In a conveyor's 90° bend, this track carries the belt's outer edge and stops it lifting. It comes out upward by hand, once the guide rail is lifted off and the belt is opened and drawn clear. Heights are from the belt's sliding face, radii from the bend's centre.

- Belt: acetal, 13 mm thick, edge at radius 977.4 mm. Another track guides it sideways; this one must not rub its edge.
- Packs need the lane clear to radius 969 mm. A guide rail lies above, underside at 22.5 mm.
- Cross bars: 20 mm, centre at -25 mm, with 14 mm necks in 12.4 mm grooves at radius 955 mm. They lie at 17.25, 35.75, 45, 54.25 and 72.75°, and 50 mm before and after the bend, there with 16 mm grooves.
- Posts on all but the 45° bar: inner face at radius 987.3 mm, 3 mm weld at the foot.
- Straight strips end 129 mm from the bend.
- Load: 118 N pack, 18 N drag.
- Fitted at 20 °C, washed at 60 °C.
- 60 a year.

The belt's edge runs in a channel. Its wall stands 2 mm off the edge, and a 7 mm lip covers about 8 mm of the belt, with 2 mm of air above it. At both ends the lip flares out by 12 mm over 90 mm, and the wall by 1.6 mm over the last 12 mm, to steer the edge in.

A 12 mm foot sits in the bars' grooves. Its L-shaped slots drop over the necks, and a push along the travel hooks them; the belt's drag keeps them there. The slot at 45° snaps on, so the track grows both ways from its middle: 800 mm x 0.18 mm/m K x 40 K = 5.8 mm at the last bars. The slots leave 6 mm, and the toes reach 8 mm past the necks' centres.

The back clears the posts by 0.5 mm. As the track is unhooked, its straight exit end swings out by about 1 mm at the last post, so the back tapers by 2.5 mm toward the ends. A 5 mm chamfer clears the welds.

UHMW-PE slides on acetal, wet or dry. For 60 a year I rout the track from nested plate blanks.

The part in OpenSCAD (millimetres):

```openscad
// Carry track outer

$fn = 96;
CURVE_FN = 720;  // for the curve's large radii
EPS = 0.01;

CURVE_R = 825;  // belt centre line; its inner edge is at 2.2 belt widths
CURVE_ANGLE = 90;
CURVE_LEAD = 105;  // straight at each end of the curve section
HALF_W = 175;  // centre line to the outer face of a side
BELT_W = 304.8;
BELT_T = 13;
SHEET_T = 2.7;
SPACER_D = 20;
SPACER_LEN = 2 * (HALF_W - SHEET_T);
SPACER_Z = -25;
CURVE_SPACERS = [for (k = [-1.5, -0.5, 0.5, 1.5]) CURVE_ANGLE / 2 + k * 18.5];
LEAD_X = 50;  // spacer in each lead of the curve
NECK_D = 14;  // the spacers' necks, on which the track's foot sits
CURVE_POST_T = 10;
WELD_RELIEF = 5;
STRIP_W = 12;
STRIP_H = 38;
STRIP_Y = 130;
SEAT_PLAY = 0.4;
LEAD_IN = 3;
SEAT_Z = SPACER_Z + NECK_D / 2;  // floor of an upper spacer's groove
BAYONET_H = NECK_D + SEAT_PLAY;
TOE_REACH = 8;  // the toes reach past the middle of the spacers, hot or cold
CATCH_D = 14.5;
CATCH_THROAT = NECK_D - 0.3;  // one toe of each strip springs over its spacer, under a push of about 60 N
TRACK_LEAD = CURVE_LEAD + 8;  // the carry tracks close the gap under the curve's rails from end to end
TRACK_GROWTH = 6;
TRACK_ROOM = NECK_D / 2 + TRACK_GROWTH;
TRACK_SLOT_LEN = 56;
TRACK_PLAY = 0.5;  // to the posts
TRACK_TAPER = 2.5;  // more play toward a carry track's ends
TRACK_BACK = SPACER_LEN / 2 - CURVE_POST_T - TRACK_PLAY;
LIP_Y = 144;  // the tracks' lips hold down 8 of each edge of the belt
LIP_T = 7;
FLARE_LEN = 90;
FLARE_Y = 156;  // where wall and lip start at the track's ends
LIP_BEVEL_D = 16;
LIP_BEVEL_RUN = [1 / 3, 4 / 3];  // lead-in under the lip, in lengths of the flare
LEDGE_BEVEL_Y = 150.5;
LEDGE_BEVEL_OUT = 1;  // the ledge's lead-in ends beside the wall in a cone, whose axis stands off the track's end
TRACK_WALL = BELT_W / 2 + 2;
BELT_ROOM = BELT_T + 2;
TRACK_TOP = BELT_ROOM + LIP_T;

LEAD_STATIONS = [[0, -LEAD_X], [CURVE_ANGLE, LEAD_X]];  // angle, run
UPPER_STATIONS = [LEAD_STATIONS[0], for (a = CURVE_SPACERS) [a, 0], LEAD_STATIONS[1]];

LEDGE_UNDER = SPACER_Z + SPACER_D / 2;  // from a track's running face to the top of the spacers
FOOT_YS = [STRIP_Y - STRIP_W / 2, STRIP_Y + STRIP_W / 2];  // the flanks of a track's foot
FLARE_ANGLE = atan2(FLARE_Y - LIP_Y, FLARE_LEN);


// Both ends of the curve; x points out along the lead, y away from the curve's centre.
module at_ends() {
    mirror([1, 0, 0]) children();
    rotate(-CURVE_ANGLE) children();
}

// Cuts a side view (x along the travel, y up) through the track at a station.
module radial_cut(angle, run = 0) {
    rotate(-angle)
        translate([run, CURVE_R, 0])
            rotate([90, 0, 0])
                linear_extrude(2 * HALF_W, center = true)
                    children();
}

// A section (x from the centre line, y up) carried round the curve, and along a lead at each end.
module round_curve(lead) {
    rotate_extrude(angle = CURVE_ANGLE, $fn = CURVE_FN)
        translate([CURVE_R, 0]) children();
    at_ends()
        rotate([90, 0, 90])
            linear_extrude(lead)
                translate([CURVE_R, 0]) children();
}

// An L-shaped slot about an upper spacer. A strip is dropped on and pushed along the travel;
// the belt's drag keeps its toe under the spacer.
module bayonet(back, front, height = BAYONET_H) {
    translate([TOE_REACH, SEAT_Z - STRIP_H])
        square([front - TOE_REACH, STRIP_H]);
    translate([-back, SEAT_Z - height])
        square([front + back, height]);
}

// The slot that locates a strip: a narrow throat, and a round seat behind it that takes the belt's drag.
module catch(front) {
    bayonet(0, front, CATCH_THROAT);
    translate([0, SPACER_Z])
        circle(d = CATCH_D);
}

// A slot between two centres that narrows upward at 45 degrees.
module bevel_slot(centres, d, depth) {
    hull()
        for (p = centres)
            translate(p) {
                cylinder(h = depth, r1 = d / 2, r2 = d / 2 - depth);
                translate([0, 0, -EPS]) cylinder(h = 2 * EPS, d = d - 2 * EPS);
            }
}

// A channel round the belt's edge, on a foot in the spacers' grooves.
module track_section() {
    polygon([
        [FOOT_YS[0], -STRIP_H],
        [FOOT_YS[1], -STRIP_H],
        [FOOT_YS[1], LEDGE_UNDER],
        [TRACK_BACK - WELD_RELIEF, LEDGE_UNDER],  // clears the fillets at the posts' feet
        [TRACK_BACK, LEDGE_UNDER + WELD_RELIEF],
        [TRACK_BACK, TRACK_TOP],
        [LIP_Y, TRACK_TOP],
        [LIP_Y, BELT_ROOM],
        [TRACK_WALL, BELT_ROOM],
        [TRACK_WALL, 0],
        [FOOT_YS[0], 0]
    ]);
}

// The cuts at one end of the track; x runs back from the end, y from the centre line.
module end_cuts() {
    // lead-in of the ledge
    mirror([0, 0, 1])
        bevel_slot([for (y = [-LEDGE_BEVEL_Y, LEDGE_BEVEL_Y]) [-LEDGE_BEVEL_OUT, y]],
                   2 * (LEAD_IN + LEDGE_BEVEL_OUT), LEAD_IN + LEDGE_BEVEL_OUT / 2);

    // wall and lip are flared, to steer the belt's edge in and under
    linear_extrude(STRIP_H)
        polygon([
            [-EPS, 0],
            [-EPS, FLARE_Y],
            [0, FLARE_Y],
            [2 * FLARE_LEN, 2 * LIP_Y - FLARE_Y],
            [2 * FLARE_LEN, 0]
        ]);
    translate([0, FLARE_Y, BELT_ROOM])
        rotate(-FLARE_ANGLE)
            bevel_slot([for (share = LIP_BEVEL_RUN) [share * FLARE_LEN, LEAD_IN - LIP_BEVEL_D / 2]],
                       LIP_BEVEL_D, LEAD_IN + 1);

    // the back tapers toward the end
    linear_extrude(4 * STRIP_H, center = true)
        polygon([
            [-1, TRACK_BACK - TRACK_TAPER * (TRACK_LEAD + 1) / TRACK_LEAD],
            [TRACK_LEAD, TRACK_BACK],
            [TRACK_LEAD, TRACK_BACK + 1],
            [-1, TRACK_BACK + 1]
        ]);
}

// The track, its running face at z = 0, caught at the middle of the curve and hooked under the spacers.
difference() {
    round_curve(TRACK_LEAD) track_section();

    radial_cut(CURVE_ANGLE / 2) catch(TRACK_SLOT_LEN);
    for (s = UPPER_STATIONS)
        radial_cut(s[0], s[1]) bayonet(TRACK_ROOM, TRACK_SLOT_LEN - TRACK_ROOM);

    at_ends()
        translate([TRACK_LEAD, CURVE_R, 0])
            mirror([1, 0, 0])
                end_cuts();
}
```
